Folding drone arm, 120,000 a year. Origin on the upright hinge axis, x outward, mm.

- Hinge: 4.3 pin. The body holds the arm's root between z = 0 and 6.4. Its walls stop the arm's sides when open and after a fold of 122° (front) or 120° (rear).
- Detent: a spring leaf's nose, radius 2.25, presses on the root with up to 28 N. It needs notches 0.9 deep at 147° (open) and 272.5° (folded), down to radius 5.3. They lie 1.5 to 3.5° past the stops, so that the leaf holds the arm against them. It enters from above.
- Motor: axis at (78, 6.5), seat z = 5.6. Three base lobes, 3.4 wide, M1.6 at radius 5.6 and 60, 180 and 300°. The 18.5 bell turns above z = 9.2.
- Leads run inside to the root and leave upward beside the pin. Their plug is 7.8 x 4.5 x 1.6 and already fitted; single wires are up to 0.6 thick.
- A lamp lens, 5.3 wide, sits at the outer end.
- A separate cover closes the underside, on 1.4 mm screws.

Loads: 1.2 N thrust, and 10 N sideways by hand at the motor. Outdoors, dry.

The sideways push sets the section: 10 N at 78 mm is about 780 N mm at the hinge. I use a channel, open below, in moulded PA6-GF30 with 1.0 mm walls. It is stiff for its weight, and the open side takes the wires and releases from a straight draw.

The neck keeps to the 6.4 mm that the body allows. Beyond it the beam steps up to z = 9.2 and down toward the cover, 9.8 mm wide. The hub is 6.5 mm across with a 4.5 bore. Part of the root's rim is raised to a cam of about 6.2 radius between two notches, so the leaf clicks home at each end; the open notch is flared at the top to let the leaf in.

A 2 x 8 mm slot in the motor seat passes the plug end-on. At the root a 1.2 mm gate lets the wires in sideways, so no plug has to be threaded through. Three nests centre the motor's lobes before its screws go in.

The part in CadQuery (millimetres):

```python
"""Arm CCW."""

from math import acos, atan2, cos, hypot, radians, sin, tan
import cadquery as cq

DRAFT = 1.0
FINE_DRAFT = 0.6  # ribs, bosses and bores
PLAY = 0.1
LEAD_IN = 0.3
FAR = 200
SIDES = (1, -1)
SMALL_PILOT = 1.1
SMALL_BOSS = 3.1
SPLAY = 31
FRONT_FOLD = 122
ARM_LENGTH, ARM_OFFSET, ARM_WIDTH = 78, 6.5, 9.8
EYE_R, KNEE_X = 5.7, 10
NECK_TOP, BEAM_TOP, BEAM_BOTTOM = 6.4, 9.2, -3.7
TOP_RAMP, LOW_RAMP, RAMP_SKEW = (19.6, 22), (21.5, 26), 0.42
ARM_WALL = 1.0
POD_R, POD_TOP = 9.9, 8.6
BUMPER_REACH, BUMPER_WIDTH, BUMPER_TOP = 13, 11, 5.2
MOTOR_AT = (ARM_LENGTH, ARM_OFFSET)
PIVOT_BORE = 4.5
HUB_D = 6.5
WIRE_R, WIRE_EXIT, WIRE_GATE = 4.0, 210, 1.2  # the leads are laid in through a gate in the eye's wall, which a tongue of the undercover shuts
CAM_R, NOTCH_R, NOTCH_DEPTH = 6.2, 2.35, 0.9  # the detent's cam, between its two notches
LEAF_LEAD_IN = 0.5
COVER_SCREWS = [(14, ARM_OFFSET, 0), (48, ARM_OFFSET, BEAM_BOTTOM), (65.5, ARM_OFFSET, BEAM_BOTTOM), (ARM_LENGTH + 9.5, ARM_OFFSET, BEAM_BOTTOM)]
CUP_DEPTH = 1.2
CUP_TOP = 2.1
RIM_NOTCH_ANGLE, RIM_NOTCH = 27, 1.2
LENS_X, LENS_WIDTH, LENS_Z = (10.2, 12.1), 5.4, 2.5
MOTOR_SEAT, MOTOR_SCREW_R, MOTOR_SCREW_ANGLES = 5.6, 5.6, (60, 180, 300)
LOBE_WIDTH, NEST_HEIGHT, PLUG_SLOT_R, PLUG_SLOT = 3.4, 1.5, 6.1, (2, 8)  # a nest for each lobe of the base; the lead's plug passes the slot
NOTCH_ANGLES = (180 - SPLAY - 2, 180 - SPLAY + FRONT_FOLD + 1.5)  # just past the stops, so that the leaf holds the arm against them


def tangent(start, r, way):
    """The ends of the straight line from start to a circle about the origin, touching it anticlockwise (way = 1) or clockwise of start."""
    angle = atan2(start[1], start[0]) + way * acos(r / hypot(*start))
    return start, (r * cos(angle), r * sin(angle))


def post(at, d, z0, z1, draft=FINE_DRAFT):
    """A boss or core pin: d across at z1, its free end, and thicker toward z0. A low one needs no draft."""
    height, foot, way = abs(z1 - z0), cq.Vector(*at, z0), cq.Vector(0, 0, z1 - z0)
    if not draft or height < 3:
        return cq.Solid.makeCylinder(d / 2, height, foot, way)
    return cq.Solid.makeCone(d / 2 + height * tan(radians(draft)), d / 2, height, foot, way)


def pin(at, d, z0, z1):
    """A plain pin for a small screw's hole."""
    return post(at, d, z0, z1, 0)


def funnel(at, d, z0, z1, flare):
    """The lead-in of a hole: d across at z0, and flare wider all round at z1."""
    return cq.Solid.makeCone(d / 2, d / 2 + flare, abs(z1 - z0), cq.Vector(*at, z0), cq.Vector(0, 0, z1 - z0))


def rib(x0, x1, y0, y1, z0, z1):
    """A rib or pad with these sizes at z1, its free end, and thicker toward z0."""
    grow = abs(z1 - z0) * tan(radians(FINE_DRAFT))
    rims = [
        cq.Wire.makePolygon(
            [cq.Vector(x0 - g, y0 - g, z), cq.Vector(x1 + g, y0 - g, z), cq.Vector(x1 + g, y1 + g, z), cq.Vector(x0 - g, y1 + g, z)],
            close=True,
        )
        for g, z in ((grow, z0), (0, z1))
    ]
    return cq.Solid.makeLoft(rims, True)


def drafted(plan, z0, z1, draft=DRAFT):
    """A plan at z0, narrowing toward z1."""
    face = plan.moved(cq.Location(cq.Vector(0, 0, z0)))
    return cq.Workplane(obj=cq.Solid.extrudeLinear(face, cq.Vector(0, 0, z1 - z0), draft))


def rounded(outline, r, x0, x1, inset):
    """The face within an outline, with its upper or outer corners between x0 and x1 rounded, and then drawn in by inset."""
    face = cq.Face.makeFromWires(outline)
    face = face.fillet2D(r, [v for v in face.Vertices() if x0 < v.X < x1])
    if inset:
        face = cq.Face.makeFromWires(face.outerWire().offset2D(-inset)[0])
    return face


def arm_plan(inset=0.0):
    """Eye, knee and beam seen from above."""
    half = ARM_WIDTH / 2
    outer, inner = tangent((KNEE_X - 4, ARM_OFFSET + half), EYE_R, 1), tangent((KNEE_X, ARM_OFFSET - half), EYE_R, -1)
    outline = (
        cq.Workplane("XY")
        .moveTo(*inner[1])
        .lineTo(*inner[0])
        .lineTo(ARM_LENGTH, ARM_OFFSET - half)
        .lineTo(ARM_LENGTH, ARM_OFFSET + half)
        .lineTo(*outer[0])
        .lineTo(*outer[1])
        .threePointArc((-EYE_R, 0), inner[1])
        .close()
    )
    return rounded(outline.val(), 7, KNEE_X - 5, KNEE_X + 1, inset)


def bumper_plan(inset=0.0):
    """The pod with its blunt nose, seen from above."""
    r = POD_R + 0.15
    left, right = (tangent((BUMPER_REACH - 1, side * BUMPER_WIDTH / 2), r, side) for side in SIDES)
    outline = (
        cq.Workplane("XY")
        .moveTo(*left[0])
        .lineTo(*left[1])
        .threePointArc((-r, 0), right[1])
        .lineTo(*right[0])
        .threePointArc((BUMPER_REACH, 0), left[0])
        .close()
    )
    plan = rounded(outline.val(), 3.5, BUMPER_REACH - 2, FAR, inset)
    return plan.moved(cq.Location(cq.Vector(*MOTOR_AT, 0)))


def over_ramp(neck_z, beam_z, ramp, shift=0.0):
    """All that lies above a face which steps from the neck's height to the beam's on a skewed ramp."""
    outline = [(-60, neck_z), (ramp[0] + shift, neck_z), (ramp[1] + shift, beam_z), (FAR, beam_z), (FAR, 80), (-60, 80)]
    reach = cq.Vector(-RAMP_SKEW, 1, 0).normalized() * 60
    rim = cq.Wire.makePolygon([cq.Vector(x, ARM_OFFSET, z) - reach for x, z in outline], close=True)
    return cq.Solid.extrudeLinear(cq.Face.makeFromWires(rim), reach * 2)


def arm_skin():
    beam = (
        drafted(arm_plan(), BEAM_BOTTOM, BEAM_TOP + 1, FINE_DRAFT)
        .cut(over_ramp(NECK_TOP, BEAM_TOP, TOP_RAMP))
        .faces(">Z")
        .edges()
        .filter(lambda e: abs(e.startPoint().y - e.endPoint().y) < 1)
        .fillet(0.7)
        .cut(cq.Solid.makeCone(POD_R - 0.2, POD_R + 1.4, 1.6, cq.Vector(*MOTOR_AT, POD_TOP)))
    )
    pod = drafted(bumper_plan(), BEAM_BOTTOM, BUMPER_TOP)
    return beam.union(pod).union(post(MOTOR_AT, 2 * POD_R - 0.5, BEAM_BOTTOM, POD_TOP, DRAFT))


def over_arm_seam():
    return over_ramp(ARM_WALL, BEAM_BOTTOM + ARM_WALL, LOW_RAMP, 0.4)


def arm_room(wall=ARM_WALL):
    """The hollow of beam, neck and pod, open below."""
    low = BEAM_BOTTOM - 1
    beam = (
        drafted(arm_plan(wall), low, BEAM_TOP, FINE_DRAFT)
        .cut(over_ramp(NECK_TOP - wall, BEAM_TOP - wall, TOP_RAMP, 0.45 * wall))
        .cut(post(MOTOR_AT, 2 * (POD_R - 1 + wall), BEAM_TOP + 1, MOTOR_SEAT - wall - 0.2))
    )
    pod = drafted(bumper_plan(wall), low, MOTOR_SEAT - wall - 0.1).cut(
        rib(ARM_LENGTH + POD_R - 0.8 - wall, ARM_LENGTH + 20, -10, 25, BEAM_TOP, LENS_Z - wall)
    )
    return beam.union(pod)


def on_pod(x, y):
    return (ARM_LENGTH + x, ARM_OFFSET + y)


def polar(r, angle):
    return (r * cos(radians(angle)), r * sin(radians(angle)))


PLUG_SLOT_ANGLE = sum(MOTOR_SCREW_ANGLES[:2]) / 2
MOTOR_WIRE_HOLE = polar(PLUG_SLOT_R, PLUG_SLOT_ANGLE)


def turned(at, z, angle):
    """A level workplane with its x axis turned by angle."""
    return cq.Workplane(cq.Plane(origin=(*at, z), xDir=(*polar(1, angle), 0), normal=(0, 0, 1)))


def detent_cam(z0, z1):
    """The raised part of the eye's rim, on which the leaf rides from one notch to the other."""
    middle = sum(NOTCH_ANGLES) / 2
    sector = (
        cq.Workplane("XY", origin=(0, 0, z0 - 1))
        .polyline([(0, 0), polar(20, NOTCH_ANGLES[0]), polar(20, middle), polar(20, NOTCH_ANGLES[1])])
        .close()
        .extrude(z1 - z0 + 2)
    )
    return (
        cq.Workplane(obj=post((0, 0), 2 * CAM_R - 0.06, z0, z1))
        .cut(pin((0, 0), 2 * EYE_R - 1, z0 - 1, z1 + 1))
        .intersect(sector)
    )


def notch_places():
    return [polar(CAM_R - NOTCH_DEPTH + NOTCH_R, angle) for angle in NOTCH_ANGLES]


def wire_gate(half, r0, r1, z0, z1):
    return cq.Workplane(obj=rib(r0, r1, -half, half, z0, z1)).rotate((0, 0, 0), (0, 0, 1), WIRE_EXIT)


def wire_outlet(half, z0, height):
    """A slot bent about the pivot, with round ends."""
    a0, a1 = WIRE_EXIT - 13, WIRE_EXIT + 13
    (x0, y0), (x1, y1) = polar(WIRE_R, a0), polar(WIRE_R, a1)
    (dx0, dy0), (dx1, dy1) = polar(half, a0 - 90), polar(half, a1 + 90)
    return (
        cq.Workplane("XY", origin=(0, 0, z0))
        .moveTo(*polar(WIRE_R + half, a0))
        .threePointArc(polar(WIRE_R + half, WIRE_EXIT), polar(WIRE_R + half, a1))
        .threePointArc((x1 + dx1, y1 + dy1), polar(WIRE_R - half, a1))
        .threePointArc(polar(WIRE_R - half, WIRE_EXIT), polar(WIRE_R - half, a0))
        .threePointArc((x0 + dx0, y0 + dy0), polar(WIRE_R + half, a0))
        .close()
        .extrude(height)
    )


def lobe_nest(angle):
    """Centres and clocks one lobe of the motor's base."""
    return (
        cq.Workplane(obj=rib(MOTOR_SCREW_R + 0.7, POD_R - 1, -2.6, 2.6, MOTOR_SEAT - 0.2, MOTOR_SEAT + NEST_HEIGHT))
        .cut(funnel((MOTOR_SCREW_R, 0), LOBE_WIDTH + PLAY, MOTOR_SEAT - 0.3, MOTOR_SEAT + NEST_HEIGHT + 0.1, LEAD_IN))
        .rotate((0, 0, 0), (0, 0, 1), angle)
        .translate((*MOTOR_AT, 0))
    )


def make_arm_ccw():
    """Arm of the front right and rear left corners."""
    arm = arm_skin().cut(arm_room())
    for x, y, z in COVER_SCREWS:
        roof = NECK_TOP if x < TOP_RAMP[0] else BEAM_TOP if x < ARM_LENGTH else LENS_Z
        arm = arm.union(post((x, y), SMALL_BOSS, roof - 0.5, z + CUP_TOP))
        arm = arm.cut(pin((x, y), SMALL_PILOT, z, z + CUP_DEPTH + 4.5))
    arm = arm.intersect(cq.Workplane(obj=over_arm_seam()))
    arm = arm.union(post((0, 0), HUB_D, NECK_TOP - 0.5, 0))  # the hub passes the cover and stands on the body's shim washer, whose top is z = 0
    arm = arm.cut(post((0, 0), PIVOT_BORE, -0.5, NECK_TOP + 0.5))
    # the detent's cam with its notches for open and folded; the leaf is slid in at the first
    arm = arm.union(detent_cam(ARM_WALL, NECK_TOP))
    for at in notch_places():
        arm = arm.cut(post(at, 2 * NOTCH_R, NECK_TOP + 1, 0))
    arm = arm.cut(funnel(notch_places()[0], 2 * NOTCH_R, NECK_TOP - 0.8, NECK_TOP + 0.1, LEAF_LEAD_IN))
    # wire outlet in the eye's roof, open to the side through its gate
    arm = arm.cut(wire_outlet(1.25 / 2, NECK_TOP - 2, 3))
    arm = arm.cut(wire_gate(WIRE_GATE / 2, WIRE_R, CAM_R + 1, 0, NECK_TOP + 0.5))
    # motor seat
    arm = arm.cut(post(MOTOR_AT, 2 * (POD_R - 1.35), POD_TOP + 1, MOTOR_SEAT, DRAFT))
    for angle in MOTOR_SCREW_ANGLES:
        arm = arm.union(lobe_nest(angle))
    seat = cq.Workplane("XY", origin=(*MOTOR_AT, MOTOR_SEAT))
    arm = arm.cut(seat.circle(2).extrude(2, both=True))
    for angle in MOTOR_SCREW_ANGLES:
        arm = arm.cut(pin(on_pod(*polar(MOTOR_SCREW_R, angle)), 2 * 0.95, MOTOR_SEAT - 2, MOTOR_SEAT + 2))
    arm = arm.cut(
        turned(on_pod(*MOTOR_WIRE_HOLE), MOTOR_SEAT - 2, PLUG_SLOT_ANGLE).rect(*PLUG_SLOT).extrude(2.5).edges("|Z").fillet(0.3)
    )
    arm = arm.cut(turned(on_pod(*polar(POD_R - 0.8, RIM_NOTCH_ANGLE)), POD_TOP, RIM_NOTCH_ANGLE).box(3, RIM_NOTCH, 2 * RIM_NOTCH))
    # pocket for the lamp's lens, with a well that the lamp passes on its wires
    arm = arm.cut(rib(ARM_LENGTH + LENS_X[0], ARM_LENGTH + 15, ARM_OFFSET - LENS_WIDTH / 2, ARM_OFFSET + LENS_WIDTH / 2, POD_TOP, LENS_Z))
    arm = arm.cut(rib(ARM_LENGTH + LENS_X[0] + 0.1, ARM_LENGTH + LENS_X[0] + 1.2, ARM_OFFSET + 1.35, ARM_OFFSET + LENS_WIDTH / 2 - 0.02, LENS_Z + 0.5, LENS_Z - 1.6))
    return arm


result = make_arm_ccw()
```
